The drive case of a toy vehicle needs a rear door over its battery. Only a tool may open it, and its screw must not get lost.

Datum: the door's seat; x from the middle, to the left as seen from outside, y up.
- The case is 39.8 mm wide, with rounded corners; its flat seat starts at y −3.8.
- Two loops on the case, at x ±14.8, have slots 3.0 mm wide and 1.4 mm deep, from y 26.9 to 28.2.
- An M2.5 nut sits behind (0, 0.5). The screw has a 1.9 mm neck, for a circlip 4.5 mm wide and 0.5 mm thick.
- The battery plug, its socket and leads stand out 8.9 mm, within x ±3.8 and y 13.5 to 23.6.
- Within reach: a switch lever, 2 × 1.5 mm with 2 mm travel, at (−11.6, 15.7); a USB-C shell, 8.94 × 3.26 mm, at (11.8, 15.1).
- A status lamp shows at (−6.3, 15).
- 60,000 a year.

One screw is quick to undo, so the other edge hooks in. Two tabs, 2.6 mm wide, go up behind the loops, and the door then swings shut on its seat. The plate is 37 × 30.3 mm and 1.3 mm thick.

The plug stands out further than a flat door allows, so a hood with 1.2 mm walls covers it and gives 9.1 mm of depth inside. Beside it are three openings: 5 × 3.2 mm for the lever's travel, a slot 0.7 mm larger than the USB shell, and a small slot for the lamp.

At the screw the door thickens to 2.3 mm. A groove 0.7 mm deep in its inner face opens downward. The circlip slides in there on to the screw's neck, and the screw stays with the door.

It is injection moulded in ABS and parted at the inner face. Hood and groove both open toward the core, so no slides are needed.

The model, in FreeCAD:

```python
"""Cell door. Lies with its outside down: x and y are the brief's, and z points inward from the seat."""

import math

import FreeCAD as App
import Part
from FreeCAD import Vector

M = 8  # module: hole pitch of the usual pin-and-beam system
PLAY = 0.1  # gap above the tabs, and on each side of the circlip
DRAFT = 0.6  # flanks lean so far from the parting line
UNIT_TOP = 28.2
BOARD_Z = 12.3
BOARD_T = 1.2
SWITCH_AT = (-11.6, 10.2)
SLIDE_SWITCH_MID = 2.2  # height of the body's middle above the board
SLIDE_SWITCH_LEVER_X = 2  # lever size along the travel
SLIDE_SWITCH_LEVER_Y = 1.5  # lever size across
SLIDE_SWITCH_TRAVEL = 2  # travel from one position to the next
LAMP_WINDOW = (-6.3, 1.5, 3)
USB_AT = (11.8, 10.3)
USB_SHELL = (8.94, 3.26)
DOOR_T = 1.3
DOOR_X = 18.5
DOOR_Z = (-3.5, 26.8)
DOOR_TABS, DOOR_TAB_W = (14.8, -14.8), 2.6  # they hook behind two staples on the lid
BLISTER_X, BLISTER_Z, BLISTER_H, BLISTER_R = 5.2, 10.4, 10.3, 6  # the door's hood over the cell's plug and lead
LOCK_Z, LOCK_BOSS, LOCK_CLEAR = 0.5, 2.3, 2.7  # the door's captive screw
CLIP_D, CLIP_T = 4.5, 0.5  # DIN 6799 1.9


def rectangle(x0, x1, y0, y1, z=0):
    """The corners of a rectangle, in order."""
    return [Vector(x0, y0, z), Vector(x1, y0, z), Vector(x1, y1, z), Vector(x0, y1, z)]


def drafted(x0, x1, y0, y1, root, tip):
    """A rib or block that narrows from its root to its tip."""
    lean = abs(tip - root) * math.tan(math.radians(DRAFT))
    wide = rectangle(x0, x1, y0, y1, root)
    narrow = rectangle(x0 + lean, x1 - lean, y0 + lean, y1 - lean, tip)
    wires = [Part.makePolygon(points + points[:1]) for points in (wide, narrow)]
    return Part.makeLoft(wires, True, True)


def rounded(corners):
    """A face with square corners, from (point, corner radius)."""
    bends = []
    for i, (corner, radius) in enumerate(corners):
        back = (corners[i - 1][0] - corner).normalize() * radius
        ahead = (corners[(i + 1) % len(corners)][0] - corner).normalize() * radius
        middle = (back + ahead) * (1 - math.sqrt(0.5))
        bends.append((corner + back, corner + middle, corner + ahead))
    edges = []
    for i, (corner, radius) in enumerate(corners):
        if radius:
            edges.append(Part.Arc(*bends[i]).toShape())
        edges.append(Part.LineSegment(bends[i][2], bends[(i + 1) % len(bends)][0]).toShape())
    return Part.Face(Part.Wire(edges))


def slot(start, end, width, depth):
    """A slot between two end centres, cut down from their height."""
    along = (end - start).normalize() * (width / 2)
    side = Vector(-along.y, along.x, 0)
    outline = [
        Part.LineSegment(start - side, end - side),
        Part.Arc(end - side, end + along, end + side),
        Part.LineSegment(end + side, start + side),
        Part.Arc(start + side, start - along, start - side),
    ]
    return Part.Face(Part.Wire([line.toShape() for line in outline])).extrude(Vector(0, 0, -depth))


def blister(inset):
    """The door's hood, from the door's inner face outward."""
    low, high, height = BLISTER_Z + inset, DOOR_Z[1] - inset, BLISTER_H - inset
    hood = drafted(inset - BLISTER_X, BLISTER_X - inset, low, high, 0, -height)
    side = rounded([
        (Vector(-M, low - 0.1, 1), 0),
        (Vector(-M, low - 0.1, -height), 3 - inset),
        (Vector(-M, high + 0.1, -height), BLISTER_R - inset),
        (Vector(-M, high + 0.1, 1), 0),
    ])
    return hood.common(side.extrude(Vector(2 * M, 0, 0)))


(bottom, top), board = DOOR_Z, BOARD_Z + BOARD_T

door = rounded([(p, 1) for p in rectangle(-DOOR_X, DOOR_X, bottom, top)]).extrude(Vector(0, 0, -DOOR_T))

x, y = SWITCH_AT[0], board + SLIDE_SWITCH_MID
dx = (SLIDE_SWITCH_LEVER_X + SLIDE_SWITCH_TRAVEL + 1) / 2
dy = (SLIDE_SWITCH_LEVER_Y + 1.7) / 2
switch_window = rounded([(p, 0.5) for p in rectangle(x - dx, x + dx, y - dy, y + dy)]).extrude(Vector(0, 0, -DOOR_T))

usb_mid = Vector(USB_AT[0], board + USB_SHELL[1] / 2, 0)
usb_reach = Vector((USB_SHELL[0] - USB_SHELL[1]) / 2, 0, 0)
usb_window = slot(usb_mid - usb_reach, usb_mid + usb_reach, USB_SHELL[1] + 0.7, DOOR_T)

lamp_mid = Vector(LAMP_WINDOW[0], board + LAMP_WINDOW[2] / 2, 0)
lamp_reach = Vector(0, (LAMP_WINDOW[2] - LAMP_WINDOW[1]) / 2, 0)
lamp_window = slot(lamp_mid - lamp_reach, lamp_mid + lamp_reach, LAMP_WINDOW[1], DOOR_T)

door = door.cut([switch_window, usb_window, lamp_window])

for tab_x in DOOR_TABS:
    x = tab_x - DOOR_TAB_W / 2
    tab = Part.makePolygon([
        Vector(x, top, 0),
        Vector(x, UNIT_TOP - PLAY, -0.5),
        Vector(x, UNIT_TOP - PLAY, -DOOR_T),
        Vector(x, top, -DOOR_T),
        Vector(x, top, 0),
    ])
    door = door.fuse(Part.Face(tab).extrude(Vector(DOOR_TAB_W, 0, 0)))
door = door.removeSplitter()

door = door.fuse(blister(0)).removeSplitter()
door = door.cut(blister(1.2))

# boss of the screw; its circlip slides into a groove from below
r = CLIP_D / 2 + 1.5
boss = Part.Wire([
    Part.LineSegment(Vector(-r, bottom, 0), Vector(r, bottom, 0)).toShape(),
    Part.LineSegment(Vector(r, bottom, 0), Vector(r, LOCK_Z, 0)).toShape(),
    Part.Arc(Vector(r, LOCK_Z, 0), Vector(0, LOCK_Z + r, 0), Vector(-r, LOCK_Z, 0)).toShape(),
    Part.LineSegment(Vector(-r, LOCK_Z, 0), Vector(-r, bottom, 0)).toShape(),
])
door = door.fuse(Part.Face(boss).extrude(Vector(0, 0, -LOCK_BOSS))).removeSplitter()
door = door.cut(slot(Vector(0, LOCK_Z - M, 0), Vector(0, LOCK_Z, 0), CLIP_D + 0.6, CLIP_T + 2 * PLAY))
door = door.cut(Part.makeCylinder(LOCK_CLEAR / 2, LOCK_BOSS + 2, Vector(0, LOCK_Z, -LOCK_BOSS - 1)))

result = door.removeSplitter()
Part.show(result)
```
